A drone lands on two long runners, each joining the feet of a front and a rear leg. Design the runner. Measure from its middle.

- Leg fittings: collars with 20 mm bore and 27 mm length, centred 180 mm either way. They are pinched on and can be set anywhere along the runner.
- Soft feet: 90 mm long, pushed on outside the fittings. They take the ground load, centred 238.5 mm from the middle.
- Hard landing: 230 N upward at each foot, plus 115 N of drag along the runner at each leg. The drag puts 33 N m into the runner at each fitting.
- The fittings and feet slide on from the ends, so nothing may stand out from the surface.
- End plugs: ribbed rubber, 18.6 mm across the ribs, pressed 10 mm into each end to keep the mud out. Their heads are 20 mm across and stand 8 mm beyond the tube.
- Wet grass, mud and stubble.
- 100 a year.

The worst bending is at a leg fitting. There the drag's 33 N m adds to 230 N x 58.5 mm = 13.5 N m from the foot, about 47 N m in all. A 20 mm tube with a 1 mm wall has a section modulus of 270 mm³, so the stress is about 174 MPa. 7075-T6 bears about 500 MPa, which leaves room for dents from stones.

I drill no holes. The fittings grip by friction, and a cross hole there would weaken the tube exactly where it is loaded most.

The length is 580 mm. The feet end at 283.5 mm from the middle, so 6.5 mm of bare tube remains beyond each, and the foam isn't the outermost thing to catch. A plain sawn tube also lets every fitting slide on from either end. It is the same either way round, so it cannot be fitted wrongly.

CAD program (OpenSCAD, mm):

```openscad
// The runner, built along z from one end at z = 0; its middle is at z = 290.

$fn = 96;

TUBE_WALL = 1;
SKID_D = 20;
SKID_LONG = 580;

eps = 0.01;

module pipe(d, length) {
    difference() {
        cylinder(d = d, h = length);
        translate([0, 0, -eps])
            cylinder(d = d - 2 * TUBE_WALL, h = length + 2 * eps);
    }
}

pipe(SKID_D, SKID_LONG);
```
